The lid closes the top of a vacuum tank airtight and carries its three fittings. The tank's body is an aluminium tube of 180 × 100 mm outside with a 5 mm wall. Measured from the tube's centre, G1/4 fittings with 8 mm threads, 17 mm hexagons and face seals stand at (42, 27), (74, −23) and (−60, −8); inside there may be full vacuum, 101 kPa, for the life of a machine that works outdoors, and 300 lids are needed each year.

Aluminium 5052-H32 welds well to the tube and needs no coating here. The lid is laser-cut to 175 × 95 mm, so it rests on half of the tube's 5 mm wall. The 2.5 mm step left outside is the groove that the TIG weld fills, and the lid has to be centred on the wall before welding.

Thread length sets the thickness. At 8 mm the G1/4 threads get their full length, six turns. A plate as thin as the tube's wall would give fewer than four. Strength follows easily: with hinged edges the stress is about 0.6 × 0.101 × 90² / 8² = 8 MPa, and even a threefold rise at a port stays low for metal softened by welding.

The ports are tapped in a jig after welding, so heat cannot distort the threads. The flat top gives each sealing ring its seat.

CAD program (CadQuery, mm):

```python
"""Tank lid. It lies on half of the tube's wall; the weld fills the corner."""

import cadquery as cq

G14 = 13.16
TANK_SIZE = (180, 100)
TANK_WALL = 5
END_T = 8
VALVE_PORT = (42, 27)
PUMP_PORT = (74, -23)
SWITCH_PORT = (-60, -8)

lid = (
    cq.Workplane("XY")
    .rect(TANK_SIZE[0] - TANK_WALL, TANK_SIZE[1] - TANK_WALL)
    .extrude(END_T)
    .edges("|Z")
    .fillet(1)
)
lid = lid.cut(
    cq.Workplane("XY")
    .pushPoints([VALVE_PORT, PUMP_PORT, SWITCH_PORT])
    .circle(G14 / 2)
    .extrude(END_T)
)

result = lid
```
